The tail tub of a spraying hexacopter joins three arms, two rails and two legs, and shuts a circuit board in to IP65. In mm, x forward, z from ground:
- Rails 20×50, y=±135, z=625, ending x=−188; M5 x=−112/−176, z=625±13.
- Side sockets, y=±149.5: M5 x=−239/−177, z=694±13; 24 wire hole x=−213.
- Beam joins x=−239 bolts, z=676–720.
- Tail socket, x=−317: M5 y=±32, z=666±13; 24 wire hole.
- Legs, z=585: M4 x=−135±24, y=±112.3/±134.3.
- Arm clips, y=±149.5: M3 x=−132±15, z=668/711.
- Board, z=627: six screws, x=−255±31, y=0/±70.
- Battery well, z=600: screws x=−166±30, y=±74; drains x=−166, y=±74.
- Hose elbows, underneath: M4 x=−180, y=±96.
- Sealed cover: joint z=718 at x=−100, 736 at x=−350; screws x=−330, y=±52.
- Tank ahead of x=−98.
- Lift: 190 N at rotors x=−512, y=±850 and x=−881, y=0.
- 3,000 a year.

So many seats on one sealed shell call for a moulding, and 3,000 a year pay for the tool. Glass-filled nylon (PA6-GF30) gives the stiffness.

The walls are 3 mm with 0.55° of draft. The side sockets get upright, flat seats on these leaning walls. A side rotor puts 190 × 0.70 = 133 N m on its socket. The beam ties the two sockets together, and drafted cross ribs at x −146, −203.5 and −249 stiffen the floor between the walls.

Nylon creeps under bolts, so the M5 holes are 10 mm wide and take steel limiters. The rails' windows leave 0.6 mm above and inboard, so the rails bear on their seats and bosses.

Bosses rise from the floor to the battery well at z 600 and the board at z 627. Behind the well the floor steps up to z 614, which shortens the board's bosses.  Inside corners are rounded, R1.5 between walls and R0.8 at ribs.

The part in CadQuery (millimetres):

```python
"""Rear housing."""

import math
import cadquery as cq

X, Y, Z = cq.Vector(1, 0, 0), cq.Vector(0, 1, 0), cq.Vector(0, 0, 1)
BOTH = (1, -1)
CLEAR = {3: 3.4, 4: 4.5, 5: 5.5, 8: 8.4}  # clearance holes, ISO 273
RAIL_W = 20
RAIL_H = 50
RAIL_LENGTH = 368
RAIL_X, RAIL_Y, RAIL_Z = -4, 135, 625
RAIL_END = {end: RAIL_X + end * RAIL_LENGTH / 2 for end in BOTH}
RAIL_BOLT_X = {end: [RAIL_X + end * x for x in (108, 172)] for end in BOTH}
LIMITER_D = 10
BOLT_RISE = 13  # side bolts stand in pairs, this far above and below a rail's or an arm's axis
WALL, FLOOR_Z, BOSS_Z, RIB_Z = 3, 585, 600, 597
WALL_ROUND, RIB_ROUND = 1.5, 0.8  # inside corners of mouldings: between walls, and at the roots of ribs
RAIL_ROOM = 0.6  # over and inboard of a rail, in its window; the limiters and the floor's bosses seat it
SEAT_Y, SEAT_PROUD, TUB_DRAFT, STEP_Z = 149.5, 1.6, 0.55, 614
TUB_Y, SEAT_WALL = SEAT_Y - SEAT_PROUD, SEAT_Y - RAIL_Y - RAIL_W / 2
REAR_X, TAIL_X = -100, -317
REAR_SEAM = [(-600, 754), (150, 700)]  # x, z of the joint under the cover
REAR_RIM = [(-350, 0), (-338, 70), (-317, 76), (-263, 154), (REAR_X, 154), (REAR_X, 0)]
LIP_HALF = 67  # the rim stands far out at the tail; its root is rounded over this half width
GASKET_SET = 2.6
TAIL_SCREWS = [(-330, side * 52) for side in BOTH]
INSERT_HOLE = {3: 4, 4: 5.6}  # for heat-set inserts, 4.6 and 6.3 over their knurls
GROMMET_HOLE = 24
RIB_DRAFT = 0.55
CROSS_RIBS = [(-146, RIB_Z, 2), (-203.5, RIB_Z, 2), (-249, 623, 2.5)]  # x, top, thickness
RIB_PAIRS = [  # ends of the top edge, thickness
    ((-230, 42, 596), (REAR_X, 42, 596), 2),
    ((TAIL_X, 42, 733), (-293, 42, 728), 2.2),
    ((TAIL_X, 22, 733), (-293, 22, 728), 2.2),
]
FRONT_ARM_X = 220
REAR_ARM_X = -229
REAR_ARM_Z, END_ARM_Z = 694, 666
SOCKET_BOLTS, SOCKET_WAY = (-10, FRONT_ARM_X - RAIL_BOLT_X[1][1]), 16  # along the seat, toward the body's middle
END_BOLTS = [(y * BOLT_RISE, z * 32) for y in BOTH for z in BOTH]
CLIP_X = 132
CLIP_SCREWS = [(side * 15, z) for side in BOTH for z in (-17, 26)]
LEG_X = 135
TRACK = 560
LEG_LEAN = 15
FOAM_D = 45
SKID_Z = FOAM_D / 2
LEG_BOLTS = [(x * 24, y) for x in BOTH for y in (5, -17)]
TANK_SEAT = RAIL_Z + RAIL_H / 2
BATTERY_X = -166
WELL_SCREWS = [(BATTERY_X + x * 30, y * 74) for x in BOTH for y in BOTH]
WELL_DRAINS, DRAIN_D = [(BATTERY_X, side * 74) for side in BOTH], 6  # rain and rinse water leave through the floor
FITTING_EYE = 12  # a push-in fitting's screw eye lies this far from both of its bores
REAR_ELBOW = (-192, 84)  # under the floor
REAR_BOARD_X = -255
BOARD_Z = STEP_Z + 13
BOARD_HOLES = [(x * 31, y) for x in BOTH for y in (-70, 0, 70)]


def sin(degrees):
    return math.sin(math.radians(degrees))


def cos(degrees):
    return math.cos(math.radians(degrees))


def tan(degrees):
    return math.tan(math.radians(degrees))


LEG_SPAN = (FLOOR_Z - SKID_Z) / cos(LEG_LEAN)
LEG_TOP_Y = TRACK / 2 - LEG_SPAN * sin(LEG_LEAN)


def peg(at, way, d, length, draft=0.0):
    """A round boss or hole from a point along a direction; it narrows by the draft angle."""
    if draft:
        return cq.Solid.makeCone(d / 2, d / 2 - length * tan(draft), length, cq.Vector(at), way)
    return cq.Solid.makeCylinder(d / 2, length, cq.Vector(at), way)


def block(xs, ys, zs):
    middle = (sum(xs) / 2, sum(ys) / 2, sum(zs) / 2)
    return cq.Workplane("XY", origin=middle).box(*(abs(b - a) for a, b in (xs, ys, zs)))


def trimmed(body, at, way):
    """A body less all that lies beyond a plane."""
    return body.cut(cq.Workplane(cq.Plane(at, normal=way)).rect(4000, 4000).extrude(4000))


def mirrored(half):
    return half + [(x, -y) for x, y in reversed(half) if y]


def seam_z(x):
    (x0, z0), (x1, z1) = REAR_SEAM
    return z0 + (z1 - z0) * (x - x0) / (x1 - x0)


def above(lift=0.0):
    """All that lies over the joint between a housing and its cover."""
    (x0, z0), (x1, z1) = REAR_SEAM
    points = [(x0, z0 + lift), (x1, z1 + lift), (x1, 1500), (x0, 1500)]
    return cq.Workplane("XZ").polyline(points).close().extrude(900, both=True)


def walls(points, lean):
    """Facets that stand on a half outline, rear to front, and lean outward by an angle."""
    facets = []
    for a, b in zip(points, points[1:]):
        out = Z.cross(cq.Vector(b) - cq.Vector(a)).normalized()
        facets.append((a, b, (cq.Vector(a) + Z + out * tan(lean)).toTuple()))
    return facets


def ramp(a, b):
    """A facet across the aircraft, through two points (x, z)."""
    return (a[0], 0, a[1]), (b[0], 0, b[1]), (a[0], 100, a[1])


def facetted(facets, inside, inset=0.0):
    """The body within facets of three points each, and their mirror images."""
    body = cq.Workplane("XY", origin=inside).box(900, 900, 900)
    for points in facets:
        for side in BOTH:
            a, b, c = [cq.Vector(x, side * y, z) for x, y, z in points]
            normal = (b - a).cross(c - a).normalized()
            if normal.dot(a - cq.Vector(inside)) < 0:
                normal = normal * -1
            if side == BOTH[0] or abs(normal.y) > 1e-9:
                body = trimmed(body, a - normal * inset, normal)
    return body


SLANT = cq.Vector(3, 2, 1)


def corners(body, hollow=True):
    """A body's sharp inside corners, or else its sharp outside ones."""
    solid = body.solids().val()

    def wanted(edge):
        faces = edge.ancestors(solid, "Face").Faces()
        if len(faces) != 2:
            return False
        middle = edge.positionAt(0.5)
        a, b = [face.normalAt(middle) for face in faces]
        if a.cross(b).Length <= sin(5):
            return False
        # a step along one face's normal and against the other's stays in the material only at an inside corner
        return solid.isInside(middle + (a - b).normalized() * 0.02) == hollow

    return body.edges().filter(wanted).sort(lambda edge: edge.positionAt(0.5).dot(SLANT))


def rounded(room, radius=WALL_ROUND):
    """The hollow of a moulding with its edges rounded, which leaves fillets between the walls."""
    return corners(room, hollow=False).fillet(radius)


def rear_tub(inset=0.0):
    sides = walls([(-250, TUB_Y, FLOOR_Z), (REAR_X - 1.4, TUB_Y, FLOOR_Z), (REAR_X - 1.4, 0, FLOOR_Z)], TUB_DRAFT)
    tail = walls([(TAIL_X + SEAT_PROUD, 0, FLOOR_Z), (TAIL_X + SEAT_PROUD, 70, FLOOR_Z)], TUB_DRAFT)
    cheek = ((-262, 149, 730), (-314, 74, 734), (-253, 148, FLOOR_Z))
    tub = facetted([ramp((0, FLOOR_Z), (1, FLOOR_Z)), *sides, *tail, cheek], (-200, 0, 650), inset)
    step = facetted([ramp((0, STEP_Z), (1, STEP_Z)), ramp((-208, FLOOR_Z), (-230, STEP_Z))], (-300, 0, 550), -inset)
    return corners(tub.cut(step)).fillet(WALL_ROUND + inset)


def bolt_pairs():
    """The middles (x, z) of the pairs of bolts in the housing's side wall."""
    return [(x, RAIL_Z) for x in RAIL_BOLT_X[-1]] + [(REAR_ARM_X + s, REAR_ARM_Z) for s in SOCKET_BOLTS]


def side_holes():
    """Holes in the housing's side walls as (x, z, diameter)."""
    holes = [(x, z + k * BOLT_RISE, LIMITER_D) for x, z in bolt_pairs() for k in BOTH]
    holes += [(x - CLIP_X, REAR_ARM_Z - z, INSERT_HOLE[3]) for x, z in CLIP_SCREWS]
    return holes + [(REAR_ARM_X + SOCKET_WAY, REAR_ARM_Z, GROMMET_HOLE)]


END_HOLES = [(across, END_ARM_Z + rise, LIMITER_D) for rise, across in END_BOLTS] + [(0, END_ARM_Z, GROMMET_HOLE)]
FITTING_SCREWS = [(REAR_ELBOW[0] + FITTING_EYE, side * (REAR_ELBOW[1] + FITTING_EYE)) for side in BOTH]


def web(start, end, thickness):
    """A drafted rib on the floor, under a top edge that runs between two points."""
    a, b = cq.Vector(start), cq.Vector(end)
    along = cq.Vector(b.x - a.x, b.y - a.y, 0).normalized()
    across = Z.cross(along)
    rib = block((-400, 400), (-400, 400), (FLOOR_Z + 2, 800))
    rib = trimmed(rib, a, (b - a).cross(across))
    for side, top in ((-1, a), (1, b)):
        rib = trimmed(rib, top, along * side + Z * tan(RIB_DRAFT))
        rib = trimmed(rib, a + across * (side * thickness / 2), (b - a).cross(across * tan(RIB_DRAFT) - Z * side))
    return rib


def insert_boss(body, x, y, z):
    """A boss through a rim for an M3 heat-set insert; its top limits the gasket's squeeze."""
    return (
        body.union(peg((x, y, z), -Z, 7, 4.5, draft=-1))
        .union(peg((x, y, z - 4.5), -Z, 8.4, 5.5, draft=1))
        .cut(peg((x, y, z), -Z, INSERT_HOLE[3], 8))
    )


def housing(bosses):
    """A moulded tub with a sealing rim, and seats for three arms, both rails and two legs. Its inside is built as a solid, less the ribs and bosses, and then cut out."""
    leg_bolts = [(x - LEG_X, side * (LEG_TOP_Y + y)) for side in BOTH for x, y in LEG_BOLTS]

    ribs = cq.Workplane("XY")
    for x, top, thickness in CROSS_RIBS:
        ribs = ribs.union(web((x, -SEAT_Y, top), (x, SEAT_Y, top), thickness))
    for *edge, thickness in RIB_PAIRS:
        for side in BOTH:
            ribs = ribs.union(web(*[(x, side * y, z) for x, y, z in edge], thickness))
    inside = rounded(rounded(rear_tub(WALL)).cut(ribs), RIB_ROUND)
    for at, d, _, _ in bosses:
        inside = inside.cut(peg(at, -Z, d, at[2] - FLOOR_Z - 2, draft=-1))
    for x, y in leg_bolts:  # the outer bosses bear on the rail
        inside = inside.cut(peg((x, y, BOSS_Z), -Z, 11.5, BOSS_Z - FLOOR_Z - 2, draft=-1))

    holes = []
    for x, z, d in side_holes():
        for side in BOTH:
            holes.append(peg((x, side * (SEAT_Y + 1), z), Y * -side, d, SEAT_WALL + 2))
    for y, z, d in END_HOLES:
        holes.append(peg((TAIL_X - 1, y, z), X, d, SEAT_WALL + 1.5))
    for x, y in leg_bolts:
        holes.append(peg((x, y, FLOOR_Z), Z, INSERT_HOLE[4], BOSS_Z - FLOOR_Z - WALL))
    for x, y in FITTING_SCREWS:
        holes.append(peg((x, y, FLOOR_Z), Z, CLEAR[4], 6))
    for at, _, d, depth in bosses:
        holes.append(peg(at, -Z, d, depth))

    rim = cq.Workplane("XY", origin=(0, 0, FLOOR_Z)).polyline(mirrored(REAR_RIM)).close().extrude(200)
    first, last = REAR_ARM_X - 23, REAR_X - 4
    seat = [(REAR_ARM_Z - 25, SEAT_Y), (REAR_ARM_Z + 38, SEAT_Y), (REAR_ARM_Z + 98, SEAT_Y + 0.7)]
    arm_seats = cq.Workplane("ZY", origin=(last, 0, 0)).polyline(mirrored(seat)).close().extrude(last - first)
    shell = (
        rim.intersect(above(-WALL))
        .union(rear_tub())
        .union(arm_seats)
        .union(block((REAR_X - 4, RAIL_END[-1]), (-SEAT_Y, SEAT_Y), (RAIL_Z - RAIL_H / 2, REAR_ARM_Z)))
        .union(block((TAIL_X, TAIL_X + 10), (-42, 42), (END_ARM_Z - 27, END_ARM_Z + 27)))
        .cut(above())
    )
    lip = shell.intersect(
        block((TAIL_X - 3, TAIL_X + 3), (-LIP_HALF, LIP_HALF), (seam_z(TAIL_X) - 8, seam_z(TAIL_X) - 1))
    )
    shell = shell.union(corners(lip).fillet(WALL_ROUND))
    shell = shell.cut(inside).cut(cq.Workplane("XY").newObject(holes))
    for side in BOTH:
        shell = shell.cut(
            block(
                (REAR_X - 6.5, REAR_X + 6.5),
                (side * (RAIL_Y - RAIL_W / 2 - RAIL_ROOM), side * (RAIL_Y + RAIL_W / 2 + 0.1)),
                (RAIL_Z - RAIL_H / 2, TANK_SEAT + RAIL_ROOM),
            )
        )
    for x, y, z in COVER_SEATS:
        shell = insert_boss(shell, x, y, z)
    return shell


COVER_SEATS = [(x, y, seam_z(x) + GASKET_SET + 0.4) for x, y in TAIL_SCREWS]

# top, diameter, bore, depth of the bore
bosses = [((REAR_BOARD_X + x, y, BOARD_Z), 6.5, 2.4, 10) for x, y in BOARD_HOLES]
bosses += [((x, y, BOSS_Z), 8, 2.8, 10) for x, y in WELL_SCREWS]
bosses += [((x, y, BOSS_Z), DRAIN_D + 5, DRAIN_D, BOSS_Z - FLOOR_Z) for x, y in WELL_DRAINS]

result = housing(bosses)
```
